This is the blind end of an ROV's battery hull; cables and switch are at the other end. 100 a year.

Tube: 82.55 mm outside, seal bore 77.8 mm for 14.5 mm, with a lead-in 2.6 mm long. Use two O-rings, 72 × 2.5 mm. Two M5 tie rods run beside the tube, 47 mm either side of its axis, and their nuts bear on your outer face. A floor plate lies 45 mm below the axis. A foam pad between battery and lid presses on your inner end, 14 mm inside the tube. Air must be able to collect behind the pad, because the hull is vented through notches in it, 26 mm and more from the axis.

A zinc anode, 16 mm across, is screwed to the outside with M3, 6 mm into the metal. Pressure at 200 m is 2 MPa. Users must be able to draw the lid without damaging the seals.

With no ports, the lid is a plain disc under 2 MPa. A 12 mm plate supported at 40 mm radius sees 1.24 × 2 × (40/12)² = 28 MPa, so 6061-T6 has ample margin. It is turned from a slug and hard anodised, except in the anode's thread, on its 16 mm seat and on a spot 8 mm across round each rod's hole, under the nut. These are masked, because the coating insulates and the zinc protects only metal that it is in contact with; the nuts and rods carry that contact on to the cap at the hull's other end.

The spigot still has to be 14 mm long for two O-ring grooves. Behind the 12 mm plate I therefore bore a recess of 60 mm, 8 mm deep. It saves about 60 g and forms the air space behind the pad, which rests on the rim. The recess reaches 30 mm from the axis and so meets the pad's notches.

The grooves have a 73.7 mm root for 18% of squeeze. The 6 mm flange is 105 mm across, cut flat at 42 mm above and below the axis to clear the floor; its ears take the rods. The anode's M3 thread is blind, with 3 mm of metal behind the drill's point. Two more M3 threads jack the lid off against the tube's end.

CAD program (build123d, mm):

```python
"""Battery lid. The hull's axis is Z and up is Y; the outer face lies on z = 0 and the spigot points to -Z."""

import math
from collections import namedtuple
from build123d import *

PLATE = 12
BOTTOM_Z = 4
BOTTOM_TOP = BOTTOM_Z + PLATE
M5_CLEAR = 5.5
Hull = namedtuple("Hull", "d wall land length rod_r flange_d recess y z")
POWER_D, POWER_FLOOR = 82.55, 4
POWER = Hull(POWER_D, 3.175, 77.8, 310, 47, 105, 60, 50, BOTTOM_TOP + POWER_FLOOR + POWER_D / 2)
CAP_FLANGE = 6
CAP_L = 20
LID_PLATE = 12
GROOVE_DEPTH = 2.05
GROOVE_W = 3.3
GROOVES_Z = (-9.5, -14.5)
JACK_OUT, JACK_ANGLES = 1.9, (30, 210)  # two M3 screws in these threads bear on the tube's end and jack a cap off
PITCH = {2.5: 0.45, 3: 0.5, 4: 0.7, 5: 0.8, 6: 1, 8: 1.25, 10: 1.5}
DOWN = (0, 0, -1)
SIGNS = (-1, 1)
Bore = namedtuple("Bore", "at along d depth tapped blind sunk", defaults=(False, False, 0))


def polar(r, angle):
    return r * math.cos(math.radians(angle)), r * math.sin(math.radians(angle))


def flipped(points, x=-1, y=1):
    return [(x * p[0], y * p[1], *p[2:]) for p in points]


def both_sides(half):
    return half + flipped(half)[::-1]


def rounded(points):
    """A polygon whose corners have the radii given with them."""
    with BuildSketch(mode=Mode.PRIVATE) as outline:
        with BuildLine():
            Polyline([p[:2] for p in points], close=True)
        make_face()
        for p in points:
            if len(p) > 2 and p[2]:
                fillet(outline.vertices().sort_by_distance((p[0], p[1], 0))[0], p[2])
    return outline.sketch


def lathe(profile, mode=Mode.ADD):
    """Revolves a closed (radius, z) profile about Z."""
    revolve(Plane.XZ * rounded(profile), Axis.Z, mode=mode)


def block(x, y, z, mode=Mode.ADD):
    with Locations((min(x), min(y), min(z))):
        Box(*(max(v) - min(v) for v in (x, y, z)), align=Align.MIN, mode=mode)


def core_of(h):
    """Diameter and full depth of the drill that makes a hole."""
    if not h.tapped:
        return h.d, h.depth
    return round(h.d - PITCH[h.d] + 0.01, 1), h.depth + 2 * PITCH[h.d] * h.blind


def drill(holes):
    cutters = []
    for h in holes:
        d, depth = core_of(h)
        steps = [(h.d / 2, h.depth)] + [(d / 2, h.depth), (d / 2, depth)] * (h.tapped and h.blind)
        mouth = [(h.sunk / 2 + 0.6, -0.6), (h.d / 2, (h.sunk - h.d) / 2)] if h.sunk else [(h.d / 2, -0.6)]
        profile = [(0, -0.6), *mouth, *steps, (0, depth + 0.3 * d * h.blind)]
        section = Face(Wire.make_polygon([(r, 0, z) for r, z in profile]))
        cutters.append(Solid.revolve(section, 360, Axis.Z).moved(Plane(h.at, z_dir=h.along).location))
    add(cutters, mode=Mode.SUBTRACT)


RIM = 0.5


def spigot_r(hull):
    return hull.land / 2 - 0.05


def groove_r(hull):
    return hull.land / 2 - GROOVE_DEPTH


def flange_flat(hull):
    return hull.d / 2 + 0.75


def rod_spots(hull):
    return both_sides([(hull.rod_r, 0)])


def cap_spigot(hull):
    r = spigot_r(hull)
    return [(r - RIM, -CAP_L), (r, 1 - CAP_L), (r, -CAP_FLANGE), (hull.flange_d / 2 - RIM, -CAP_FLANGE), (hull.flange_d / 2, RIM - CAP_FLANGE)]


def lid_recess(hull):
    return [(hull.recess / 2 + RIM, -CAP_L), (hull.recess / 2, RIM - CAP_L), (hull.recess / 2, -LID_PLATE), (0, -LID_PLATE)]


def flange_holes(hull):
    return [*(Bore((*p, 0), DOWN, M5_CLEAR, CAP_FLANGE) for p in rod_spots(hull)),
            *(Bore((*polar(hull.land / 2 + JACK_OUT, a), 0), DOWN, 3, CAP_FLANGE, True) for a in JACK_ANGLES)]


ANODE_HOLE = Bore((0, 0, 0), DOWN, 3, 7, True, True)
POWER_LID_HOLES = [ANODE_HOLE]
hull = POWER
holes = POWER_LID_HOLES
recessed = True

with BuildPart() as cap:
    lathe([(0, 0), (hull.flange_d / 2 - RIM, 0), (hull.flange_d / 2, -RIM), *cap_spigot(hull)[::-1], *(lid_recess(hull) if recessed else [(0, -CAP_L)])])
    for z in GROOVES_Z:
        lathe([(groove_r(hull), z), (hull.d, z), (hull.d, z - GROOVE_W), (groove_r(hull), z - GROOVE_W)], Mode.SUBTRACT)
    for s in SIGNS:
        block((-hull.d, hull.d), (s * flange_flat(hull), s * hull.d), (0, -CAP_L), Mode.SUBTRACT)
    drill(holes + flange_holes(hull))

result = cap.part
```
